- Upright that joins the base of a UV tower to its top plate and carries a push handle.
- Datum: the outer face, at its bottom end on the centre line.
- Base below and plate 1,217 mm above it: each has a 6.6 mm hole 10 mm behind the outer face.
- Outrigger arm: M8 screws arrive from outside at heights 28 and 56 mm and reach 12 mm past the outer face.
- Handle: three stand-offs with M6 threads sit on the outer face at 751, 928 and 1,105 mm; their screws are driven from the inner side.
- 80 mm lamp tubes stand on both sides, centred 50 mm sideways and 1.6 mm behind the outer face.
- Load: 100 N, level and at 45° to the outer face, possibly all on one stand-off.
- Must conduct to earth. 200 a year.

The tubes leave a gap of 19.8 mm, so a bar 16 mm wide fits with 1.9 mm on each side. In depth there is more room, and I use 20 mm because the handle holes weaken the bar most against bending that way.

The worst case is 100 N on the lowest stand-off with both ends hinged. At 45° that is 70.7 N each way, and 70.7 × 751 × 466 / 1,217 = 20.3 N·m. The 6.6 mm hole leaves 627 mm³ in depth and 793 mm³ sideways, so 32 + 26 = 58 MPa. 6061-T6 flat bar would carry that easily, and so does 304 stainless, which yields at 205 MPa.

Aluminium is too limber, though. Sideways the bar has 20 × 16³ / 12 = 6,827 mm⁴, and in aluminium the same load would bend it 70.7 × 751² × 466² / (3 × 69,000 × 6,827 × 1,217) = 5.0 mm, or 2.6 mm if the arm holds its foot rigid. Either way it would strike a lamp tube, 1.9 mm away. So the bar is 304 stainless: at 193,000 MPa it bends 0.9 mm with the foot rigid, and stays 1.0 mm clear. It weighs 3.0 kg, where aluminium would weigh 1.0 kg.

That clearance needs the arm's hold on the foot: with both ends hinged, even the stainless bar would bend up to 1.9 mm and touch. The foot takes 70.7 × 466 × (1,217² − 466²) / (2 × 1,217²) = 14.1 N·m, which is about 500 N on each of the arm's M8 screws, 28 mm apart. Tightened to 10 kN, each holds 1,500 N by friction at a coefficient of 0.15, so the foot doesn't slip.

It is only sawn to 1,217 mm, drilled and tapped in a jig. Each end has an M6 thread 14 mm deep. The arm's two M8 holes are threaded right through. The three handle holes are plain, so that their screws pull the stand-offs against the outer face from inside. Stainless screws can seize in stainless threads, so the arm's screws go in with thread-locking compound, and those in the ends, which carry the earth, with nickel anti-seize paste.

CAD program (CadQuery, mm):

```python
"""Handle post, of 304 stainless bar: aluminium would bend against the lamp tubes.

The origin is on the bar's axis at its bottom end; the outer face is x = 10.
HANDLE_MID and LEG_BOLTS are heights from the floor, 60 mm below the bar.
"""

import cadquery as cq

PITCH = {3: 0.5, 4: 0.7, 5: 0.8, 6: 1, 8: 1.25}  # ISO metric coarse
CORE = {3: 2.5, 4: 3.3, 5: 4.2, 6: 5, 8: 6.8}  # tap drills
CLEAR = {3: 3.4, 4: 4.5, 5: 5.5, 6: 6.6, 8: 9}  # clearance holes
RUN_OUT = 3  # a blind hole is drilled so many pitches past its thread
HEIGHT = 1400
BASE_TOP = 60
TOP_T = 12
TOP_Z = HEIGHT - TOP_T
HOUSING_H = 107
CARRIER_T = 4
CARRIER_TOP = TOP_Z - HOUSING_H
CARRIER_Z = CARRIER_TOP - CARRIER_T
POST_W = 16  # the posts stand back between the tubes
POST_DEPTH = 20
POST_L = CARRIER_Z - BASE_TOP
POST_TAP = 14
HANDLE_MID = 988
STAND_STEP = 177
STAND_OFFSETS = [-STAND_STEP, 0, STAND_STEP]
LEG_BOLTS = [88, 116]


def tapped(work, d, depth):
    """A blind tapped hole at the current points."""
    return work.cboreHole(CORE[d], d, depth, depth + RUN_OUT * PITCH[d])


handle = True

bar = cq.Workplane("XY").box(POST_DEPTH, POST_W, POST_L, centered=(True, True, False))
for end in ("<Z", ">Z"):
    bar = tapped(bar.faces(end).workplane(origin=(0, 0, 0)), 6, POST_TAP)
bar = (
    bar.faces(">X")
    .workplane(origin=(0, 0, 0))
    .pushPoints([(0, z - BASE_TOP) for z in LEG_BOLTS])
    .hole(8)
)
if handle:
    bar = (
        bar.faces(">X")
        .workplane(origin=(0, 0, 0))
        .pushPoints([(0, HANDLE_MID + z - BASE_TOP) for z in STAND_OFFSETS])
        .hole(CLEAR[6])
    )

result = bar
```
